A deadbolt latch telescopes to suit two door sizes. This is its inner member. Depths are from the faceplate's back; angles run anticlockwise, seen from the door's edge.

- Front: held in a gap 0.6 deep and 24.2 wide between faceplate and back plate, whose hole is 22 mm. It must turn with them.
- Outside: a sleeve of 21 mm bore and 0.8 wall, with its floor at depth 33. It has U-shaped tracks at 0 and 180 degrees. Their legs are 3.3 wide, centred at depths 22 and 19, with second legs 9.6 nearer the edge. At the bore, each leg opens from 10 degrees anticlockwise of its track's angle to 39 degrees clockwise of it. A 33 degree twist of this piece by hand, clockwise from rest, leads from leg to leg; otherwise the setting must hold.
- Inside: the bolt's 19.4 mm heel slides. During the twist the bolt must follow this piece, by a notch at depth 8.2, 132 degrees, 2 mm wide at its floor and 3.1 at its mouth, or by its rear end at depth 7 if thrown.
- A 2.5 mm pin is driven in at depth 28.8, 213 degrees.

The tracks share a 670 N inward push with the lock's screws. 200,000 a year.

The piece must guide the bolt, grip the sleeve and act as its own spring, so I deep-draw it from stainless 304 and leave it half hard. It is 20.8 mm outside with a 0.6 mm wall, which gives 0.1 mm of clearance to sleeve and bolt. At 32.6 mm long it stops short of the sleeve's floor. The 23.6 x 26 mm flange is keyed between the plates, so they turn it.

Two lugs, 3.1 mm wide, are slit from the wall and bent out once the tube is in the sleeve. They stand 0.7 mm into the tracks. Their strength under the end push is still to be tested.

Each lug has a slit flap beside it, with a hump that springs into the track and holds the setting. The twist pushes the flaps inward. The long one, 22 mm, then puts its 2 mm head into the bolt's notch or behind its end. The short flap keeps the tube's curve, so its inner edges lie 0.485 mm from the neutral axis. Pushed in 0.31 mm at 10.4 mm from its root, they see an estimated 3 x 193,000 x 0.31 x 0.485 / 10.4² = 800 MPa. Half-hard 304 yields at about 760 MPa, so as drawn the flap can take a set and loosen its hold. Before it is made, it must grow from 10.4 to 12.5 mm between root and hump, with the hump's height kept. That brings it to about 550 MPa, which still needs the half-hard temper.

A 3.5 mm hole lets the pin through.

The model, in CadQuery:

```python
"""Inner tube.

z = 0 is the faceplate's back and z rises toward the door's edge, so a depth is -z. Angle 0 lies along x.
BACKSET runs from the door's edge to the middle of the lock. LUG_X, TUBE_X and COUPLING_X are distances from that middle, negative toward the edge.
"""

from math import copysign, cos, radians, sin, sqrt, tan
import cadquery as cq


def polar(r, angle):
    return r * cos(radians(angle)), r * sin(radians(angle))


BACKSET = 60.3
PLAY = 0.2  # between stamped or cast faces that run on each other
FACE_T = 1
SLEEVE_R = 11.3
SLEEVE_T = 0.8
LUG_X, LUG_W, TWIST = -37.3, 3.1, 33
TUBE_R, TUBE_T, TUBE_L, TUBE_X = SLEEVE_R - SLEEVE_T - PLAY / 2, 0.6, 32.6, FACE_T - BACKSET
TUBE = [(TUBE_R, -TUBE_L), (TUBE_R, -TUBE_T, TUBE_T), (16, -TUBE_T)]
TUBE_FLANGE = (23.6, 26, 6)
LUG = [polar(TUBE_R, 15), (*polar(TUBE_R, 10), 0.5), (11.25, 1, 1.1), (11, 0, 0.5), (11.2, -0.4)]  # a tab of the wall, bent out into two ribs
LUG_Z, LUG_SLIT = TUBE_X - LUG_X, 6.9
FAR_LUG_Z = LUG_Z + 3
FLAP_ANGLE, FLAP_Y, FLAP_L, FLAP_BEND, SLIT_W = -26, 2.3, 10.4, 1.7, 1  # the sleeve bends a flap in by so many degrees while it is twisted
DETENT = [(FLAP_Y, LUG_Z + FLAP_L), (FLAP_Y, LUG_Z - 2), (-FLAP_Y, LUG_Z - 2), (-FLAP_Y, LUG_Z + FLAP_L)]
CATCH_Z = -7.2
CATCH_W = 2
CATCH = [(FLAP_Y, FAR_LUG_Z - FLAP_L), (FLAP_Y, CATCH_Z), (-5.4, CATCH_Z), (-5.4, CATCH_Z - CATCH_W), (-1.3, CATCH_Z - CATCH_W), (-1.3, FAR_LUG_Z - FLAP_L)]
SIDES = [(0, LUG_Z, DETENT), (180, FAR_LUG_Z, CATCH)]  # angle, lug and flap
COUPLING_X = -30.5
COUPLING_ANGLE = 180 + TWIST
ACCESS_D = 3.5  # the pin is driven in through sleeve and tube


def outline(profile):
    """The face inside a profile."""
    points = [cq.Vector(*corner[:2]) for corner in profile]
    face = cq.Sketch().face(cq.Wire.makePolygon(points, close=True))
    for x, y, r in [corner for corner in profile if any(corner[2:])]:
        face = face.reset().vertices(cq.selectors.NearestToPointSelector((x, y, 0))).fillet(r)
    return face.reset()


def wall(profile, t):
    """The section of a sheet that lies on one side of a profile: the left, or the right if t is negative."""
    points, far = [cq.Vector(*corner[:2]) for corner in profile], []
    normals = [cq.Vector(0, 0, 1).cross((b - a).normalized()) for a, b in zip(points, points[1:])]
    for corner, point, m, n in zip(profile, points, normals[:1] + normals, normals + normals[-1:]):
        x, y, _ = (point + (m + n) * (t / (1 + m.dot(n)))).toTuple()
        far.insert(0, (x, y, *[r - t * copysign(1, m.cross(n).z) for r in corner[2:]]))
    return outline(profile + far)


def revolved(section):
    """A half section turned about z."""
    return cq.Workplane("XZ").placeSketch(section).revolve(360, (0, 0, 0), (0, 1, 0))


def coupling(origin):
    """The axis of the coupling pin, in a piece whose origin lies at this distance from the lock's middle, negative toward the edge."""
    return cq.Plane((0, 0, origin - COUPLING_X), xDir=(0, 0, 1), normal=(*polar(1, COUPLING_ANGLE), 0))


def slit(lug_z, flap):
    """The window round a flap and the cuts beside the lug above it, seen square to the flap."""
    root, tip, low = flap[0][1], flap[1][1], min(flap)[0]
    return (
        cq.Workplane("YZ")
        .moveTo(low - SLIT_W, root)
        .rect(FLAP_Y - low + 2 * SLIT_W, tip - root + copysign(SLIT_W, tip - root), centered=False)
        .extrude(SLEEVE_R)
        .cut(cq.Workplane("YZ").polyline(flap).close().extrude(SLEEVE_R))
        .union(
            cq.Workplane("YZ")
            .pushPoints([((FLAP_Y + LUG_SLIT) / 2, lug_z + side * (LUG_W + SLIT_W) / 2) for side in (-1, 1)])
            .rect(LUG_SLIT - FLAP_Y, SLIT_W)
            .extrude(SLEEVE_R)
        )
    )


def hump(lug_z, flap, inset):
    """The outside of the hump on a flap, or its hollow: ramped below, and as much higher toward the tip as the flap bends."""
    r, (edge, root) = TUBE_R - inset, flap[-1]
    (r0, z0), (r1, z1) = ((r + PLAY / 2 + abs(z - root) * tan(radians(FLAP_BEND)), z) for z in (lug_z - 1.1, lug_z + 1.1))
    foot = sqrt(TUBE_R**2 - edge**2) - inset
    ring = revolved(outline([(r0 - 0.7, z0 - 0.7), (r0, z0, 0.6), (r1, z1, 0.6), (r1 - 0.7, z1 + 0.7)]))
    return ring.intersect(
        cq.Workplane("XY")
        .polyline([(0, edge), (foot, edge), (foot + 1.2, edge + 1.2), (foot + 1.2, FLAP_Y), (0, FLAP_Y)])
        .close()
        .extrude(-TUBE_L)
    )


def turned(body, angle):
    """A body turned about z."""
    return body.rotate((0, 0, 0), (0, 0, 1), angle)


tube = revolved(wall(TUBE, TUBE_T)).faces("<Z").edges(cq.selectors.RadiusNthSelector(-1)).fillet(0.3)

# the flange keys into the back plate
flange_x, flange_y, flange_r = TUBE_FLANGE
tube = tube.intersect(cq.Workplane("XY").rect(flange_x, flange_y).extrude(-TUBE_L).edges("|Z").fillet(flange_r))

tube = tube.cut(cq.Workplane(coupling(TUBE_X)).circle(ACCESS_D / 2).extrude(SLEEVE_R))

for angle, lug_z, flap in SIDES:
    tube = (
        tube.cut(turned(slit(lug_z, flap), angle + FLAP_ANGLE))
        .union(turned(hump(lug_z, flap, 0), angle + FLAP_ANGLE))
        .cut(turned(hump(lug_z, flap, TUBE_T), angle + FLAP_ANGLE))
    )
    lug_plane = cq.Workplane("XY", origin=(0, 0, lug_z - LUG_W / 2))
    gap = lug_plane.polyline([(0, 0), polar(SLEEVE_R, -10), polar(SLEEVE_R, 14)]).close().extrude(LUG_W)
    lug = lug_plane.placeSketch(wall(LUG, -TUBE_T)).extrude(LUG_W)
    tube = tube.cut(turned(gap, angle)).union(turned(lug, angle))

result = tube
```
